- Job: pass a fingertip's push through the front panel of a servo drive to five small switches on the display board.
- Datum: the board's front face, at the middle switch.
- Switches: five in a row at 7.6 mm pitch, 1.6 mm high.
- Panel: its inner face is 4.5 mm in front of the board, and it is 2.5 mm thick. It has a 4.6 mm round hole over each switch.
- Two screw bosses, 4.8 mm across, stand between panel and board, 15 mm to each side and 6 mm above the row.
- A door closes over the keys; its inner face is 6.5 mm in front of the panel's outer face.
- No switch may be held down at rest.
- Assembly should need no extra fasteners.
- 20,000 a year.

Five keys that return by themselves and need no fixings make one piece of pressed silicone.

It is a strip, 39 × 6.6 mm and 4.5 mm high, which fills the space between board and panel and is trapped there. Its upper edge runs 3.3 mm above the row, so it passes the bosses with 0.3 mm to spare. Under each button it has a hollow, 6 mm long and open through both long sides. The walls between the hollows are 1.6 mm thick, those at the ends 1.3 mm, and the skin that flexes under the buttons is 0.3 mm. The walls stand on the board between the switches, so a switch may be up to 5 mm long in the row.

Each button is 4 mm across, with 0.3 mm of play round it in the panel's hole. It rises 1.5 mm above the panel, 5 mm short of the door.

Under each button a 2.2 mm plunger ends 2.35 mm above the board. That leaves 0.75 mm to the switch, so no key is pressed at rest. When the plunger touches the switch, the button still stands 0.75 mm proud, which leaves the finger room to finish the stroke.

The hollows are open so that the skin lets the button down. One long hollow inside a 1 mm rim is only 4.6 mm wide: it leaves 0.3 mm of skin free above and below each button, and a drop of 0.75 mm stretches that to 2.7 times its length. With the long sides open, the skin hangs only from the walls to the left and right, 1 mm from the button, and the same drop stretches it to 1.25 times.

The model, in FreeCAD:

```python
"""Keypad. Five buttons on a skin, each with a plunger; z = 0 lies on the display board, and the middle switch is at x = 0, y = 136."""

import FreeCAD as App
import Part
from FreeCAD import Vector
from math import radians, tan

FRONT_WALL = 2.5
PANEL_Y = 8
KEYS, KEY_PITCH, KEYS_Z, BUTTON_D, SWITCH_H, KEY_GAP = 5, 7.6, 136, 4, 1.6, 0.75
DISPLAY_Y = 15
KEYPAD_W, KEYPAD_H, KEYPAD_T = 39, 6.6, DISPLAY_Y - PANEL_Y - FRONT_WALL
HOLLOW_L, SKIN_T = 6, 0.3  # the hollow under each button, and the skin that flexes over it


def block(x, y, length, width, height):
    """A box on z = 0, centred on x, y."""
    return Part.makeBox(length, width, height, Vector(x - length / 2, y - width / 2, 0))


def tapered_pin(x, y, z, d, length, taper, direction):
    """A round pin that narrows by the taper angle from its base at z."""
    return Part.makeCone(d / 2, d / 2 - length * tan(radians(taper)), length, Vector(x, y, z), direction)


BUTTONS = [((k - KEYS // 2) * KEY_PITCH, KEYS_Z) for k in range(KEYS)]

high = KEYPAD_T
p = block(0, KEYS_Z, KEYPAD_W, KEYPAD_H, high)
p = p.makeFillet(1, [e for e in p.Edges if e.BoundBox.ZLength > high / 2])

# open through both long sides, so that the skin hangs only from the walls between
p = p.cut([block(x, y, HOLLOW_L, KEYPAD_H + 2, high - SKIN_T) for x, y in BUTTONS])

button_h = FRONT_WALL + 1.5
p = p.multiFuse([tapered_pin(x, y, high, BUTTON_D, button_h, 2, Vector(0, 0, 1)) for x, y in BUTTONS])
p = p.removeSplitter()
p = p.makeFillet(0.6, [e for e in p.Edges if e.BoundBox.ZMin > high + button_h - 0.01])

plunger_h = high - SWITCH_H - KEY_GAP
p = p.multiFuse([tapered_pin(x, y, high, 2.2, plunger_h, 3, Vector(0, 0, -1)) for x, y in BUTTONS])

result = p.removeSplitter()
Part.show(result)
```
